Under a scrubbing robot's chassis, a trailing squeegee is towed from a cross pin, and this part holds that pin. Taking the pin's axis as datum, the flat chassis underside is 93 mm above. Four M6 studs point down from it, at ±22 mm along the robot and ±30 mm across. The towed block is 93 mm wide over its bearings, pivots on a 10 mm pin and swings up and down by several degrees. The top of the raised brush deck comes to 29 mm below the pin. If the squeegee snags at mid-width, the wheels can pull with 800 N along the robot; a snag at one tip adds a twist, which is left to a test. The area is wet with detergent. One goes into each of 2,000 robots a year.

The pull acts 93 mm below the studs, so the part must resist tipping along the robot. A U of 4 mm S235 does this with its legs edge-on to the load. The legs stand 94 mm apart inside, which leaves 0.5 mm at each side of the block.

Each leg is 68 mm wide at the web and tapers to a rounded foot 15 mm below the pin, 14 mm clear of the raised deck. At the web a leg carries 400 N × 89 mm = 35.6 N m, or about 12 MPa. The tipping moment loads each of two studs with 800 × 93 / 44 / 2 = 845 N, little for M6. The web between a stud and its leg is the weakest place: 845 N × 19 mm on 34 mm of width gives about 177 MPa, below the 235 MPa yield.

Laser cutting gives the outline and the 6.6 mm stud holes. The 10 mm pin holes are reamed after bending so they share one axis. Powder coat covers the rest.

The part in FreeCAD (millimetres):

```python
"""Hitch bracket, drawn in its place on the robot: z points up from the floor, the robot drives toward -x, and the pin's axis runs along y at x = 40, z = 135."""

import math
import FreeCAD as App
import Part
from FreeCAD import Vector

X_PLANE, Y_PLANE = (Vector(0, 1, 0), Vector(0, 0, 1)), (Vector(1, 0, 0), Vector(0, 0, 1))  # drawn as (y, z) and as (x, z)


def polygon(points, plane):
    """A closed outline; a point's third number is its own corner radius."""
    corners = [plane[0] * a + plane[1] * b for a, b, r in points]
    bends = []
    for i, p in enumerate(corners):
        r = points[i][2]
        if not r:
            bends.append([p])
            continue
        back = (corners[i - 1] - p).normalize()
        ahead = (corners[(i + 1) % len(corners)] - p).normalize()
        angle = back.getAngle(ahead) / 2
        length = r / math.tan(angle)
        middle = p + (back + ahead).normalize() * (r / math.sin(angle) - r)
        bends.append([p + back * length, middle, p + ahead * length])
    edges = []
    for i, bend in enumerate(bends):
        edges.append(Part.LineSegment(bends[i - 1][-1], bend[0]).toShape())
        if len(bend) == 3:
            edges.append(Part.Arc(*bend).toShape())
    return Part.Face(Part.Wire(edges))


def both(points):
    """Each point (a, b), and its twin at (a, -b)."""
    return [(a, side * b) for a, b in points for side in (1, -1)]


def channel(half, face, leg, t):
    """A U whose web's outer face lies at face, with legs toward smaller values."""
    return polygon([
        (half, face - leg, 0), (half, face, 2 * t), (-half, face, 2 * t), (-half, face - leg, 0),
        (t - half, face - leg, 0), (t - half, face - t, t), (half - t, face - t, t), (half - t, face - leg, 0),
    ], X_PLANE)


CHASSIS_T = 4
CHASSIS_Z = 232
HAT_Y = 47
PIN_D = 10
CARRIER_Z = 89
CARRIER_T = 6
SHOULDER = 20
CARRIAGE_Z = CARRIER_Z + CARRIER_T + SHOULDER
CARRIAGE_W = 40
HITCH_X = 40
HITCH_Z = CARRIAGE_Z + CARRIAGE_W / 2
HITCH_STUDS = both([(HITCH_X + x, 30) for x in (-22, 22)])  # the four studs, set flush in the chassis
CLEAR = {3: 3.4, 3.9: 4.5, 4: 4.5, 5: 5.5, 6: 6.6, 8: 9}


def drill(points, d, z0, z1):
    return [Part.makeCylinder(d / 2, z1 - z0, Vector(x, y, z0)) for x, y in points]


def across(points, d, half=100):
    return [Part.makeCylinder(d / 2, 2 * half, Vector(x, -half, z), Vector(0, 1, 0)) for x, z in points]


top = CHASSIS_Z - CHASSIS_T
half = [(34, top + 1, 0), (34, top - 20, 20), (16, HITCH_Z - 15, 12)]

bracket = channel(HAT_Y + CHASSIS_T, top, top - HITCH_Z + 20, CHASSIS_T)
bracket.translate(Vector(HITCH_X - 40, 0, 0))
bracket = bracket.extrude(Vector(80, 0, 0))

outline = polygon([(HITCH_X + x, z, r) for x, z, r in half] + [(HITCH_X - x, z, r) for x, z, r in half[::-1]], Y_PLANE)
outline.translate(Vector(0, -60, 0))
bracket = bracket.common(outline.extrude(Vector(0, 120, 0)))

bracket = bracket.cut(drill(HITCH_STUDS, CLEAR[6], top - 5, top + 1) + across([(HITCH_X, HITCH_Z)], PIN_D))

result = bracket.removeSplitter()
Part.show(result)
```
